Design the electrical contact that joins a flat coil blade to a small circuit board inside a cable plug. The plug is pulled off and refitted whenever a coil is changed, and the contact must grip again each time.

Take the board's underside as datum. The board is 1 mm thick and has a 1.3 mm plated hole directly above the blade's centre. The tinned brass blade is 6.3 mm wide and 0.8 mm thick. It enters from below and stops 2.15 mm short of the board.

The contact sits in a plastic chamber whose floor is 10.5 mm below the board. At the floor the chamber measures 3.6 mm across the blade's thickness and 1.2 mm along its width. Floor and board may take the forces of unplugging and plugging.

The current is 1.1 A, continuous, in workshop air of up to 50 °C beside a warm coil. We need 12,000 a year.

A flat tuning fork suits this narrow chamber: its two arms spring in the plane of the strip, so it needs no bends. It is blanked from 0.6 mm spring-hard phosphor bronze, which conducts and keeps its grip, and then tinned for soldering.

The arms stand 0.6 mm apart at the grip, so a 0.8 mm blade spreads each by 0.1 mm. Each arm is 1 mm wide and 7.1 mm long from grip to root. It presses with 3 × 110,000 × 0.05 × 0.1 / 7.1³ = 4.6 N, and the root sees 4.6 × 7.1 / 0.1 = 327 MPa, which spring-hard bronze can take repeatedly.

The mouth flares to 1.6 mm to catch the blade. Above the grip the slot is 1.1 mm wide, and it ends 0.55 mm beyond the blade's tip.

The body is 3.1 mm wide, so the spread arms still clear the chamber. Its shoulders push against the board during plugging. A 1 mm wide pin passes through the board and stands 1.5 mm above it for the solder.

CAD program (FreeCAD, mm):

```python
"""Contact. y = 0 is the chamber's floor and y points up; the board's underside, the brief's datum, is at y = 10.5."""

import FreeCAD as App
import Part
from FreeCAD import Vector

CARRIER_Z = 0.3
CARRIER_TOP = 12
CARRIER_WALL = 1.2
FORK_W, FORK_T, FORK_GAP, FORK_SLOT, FORK_PIN = 3.1, 0.6, 0.6, (1.1, 8.9), (1, 2.5)
FORK_Z = CARRIER_Z + CARRIER_WALL


def fork_outline():
    """A tuning-fork contact: two arms pinch the blade, and a pin is soldered into the board."""
    top, (slot, deep), (pin, high) = CARRIER_TOP - FORK_Z, FORK_SLOT, FORK_PIN
    half = [(pin / 2, top + high), (pin / 2, top), (FORK_W / 2, top), (FORK_W / 2, 0), (0.8, 0),
            (FORK_GAP / 2, 1.2), (FORK_GAP / 2, 1.8), (slot / 2, 2.6), (slot / 2, deep)]
    return [(-x, y) for x, y in half] + half[::-1]


points = [Vector(x, y, 0) for x, y in fork_outline()]
profile = Part.Face(Part.makePolygon(points + points[:1]))

result = profile.extrude(Vector(0, 0, FORK_T))
Part.show(result)
```
